Users of a small robot change its battery from below, and this part closes the opening.
- Opening in the chassis plate: 58 x 70 mm about the datum, with a 36 mm wide arm that runs on to 76 mm from the datum. The battery's plug and a fuse lie above the arm.
- The plate has M3 threads on the centre line, at 81 mm on the arm's side and 42 mm on the other.
- The battery weighs 300 g and rests on a foam pad glued to this part. Allow 30 N for jolts.
- The floor is 22 mm below the plate, and nothing may hang more than 6 mm under it.
- It must come off with one hex key.
- 20 are needed a year.

A flat cover does the whole job, so it is laser-cut from 3 mm 6061-T6 and its two screw holes are drilled and countersunk. The heads end flush, and the door takes only half of the 6 mm allowed under the plate.

Its outline follows the opening with a 4 mm lap along the sides: 66 x 78 mm over the battery, and a 44 mm wide tongue over plug and fuse. One screw holds the tongue's end and the other a 14 mm lug opposite. Both lie outside the opening, where the plate has metal for a thread.

Two screws 123 mm apart are enough. Even if the door were only 44 mm wide all along, 30 N in the middle would bend it less than 0.2 mm, which the foam takes up. Rounded corners spare the user's fingers.

CAD program (OpenSCAD, mm):

```openscad
// Battery door. Under the lower plate: it holds the battery up, and covers its plug and the fuse.

$fn = 96;
eps = 0.01;

PLATE_R = 5;
M3_CLEAR = 3.4;
M3_SINK = 6.72;
BATTERY = [56, 68, 37];
HATCH = [BATTERY[0] + 2, BATTERY[1] + 2];  // the opening under the battery
HATCH_REACH = [36, 76];  // its arm under the battery's plug and the board's fuse
DOOR_T = 3;
DOOR_LAP = 4;
DOOR_LUG = 14;
DOOR_SCREWS = [[0, 81], [0, -42]];

module rounded_rectangle(size, r) {
    offset(r = r)
        square([size[0] - 2 * r, size[1] - 2 * r], center = true);
}

module outline() {
    widths = [HATCH_REACH[0] + 2 * DOOR_LAP, DOOR_LUG];

    // round the inner corners where the arm and the lug meet the door
    offset(r = -2) offset(delta = 2)
        union() {
            rounded_rectangle([HATCH[0] + 2 * DOOR_LAP, HATCH[1] + 2 * DOOR_LAP], 8);
            for (i = [0, 1]) {
                y = DOOR_SCREWS[i][1];
                translate([0, y / 2])
                    rounded_rectangle([widths[i], abs(y) + DOOR_LUG], PLATE_R);
            }
        }
}

// screw hole, countersunk from below
module screw_hole() {
    translate([0, 0, -eps]) {
        cylinder(h = DOOR_T + 2 * eps, d = M3_CLEAR);
        cylinder(h = (M3_SINK - M3_CLEAR) / 2 + eps, d1 = M3_SINK + 2 * eps, d2 = M3_CLEAR);
    }
}

module door() {
    difference() {
        linear_extrude(height = DOOR_T)
            outline();
        for (place = DOOR_SCREWS)
            translate(place)
                screw_hole();
    }
}

door();
```
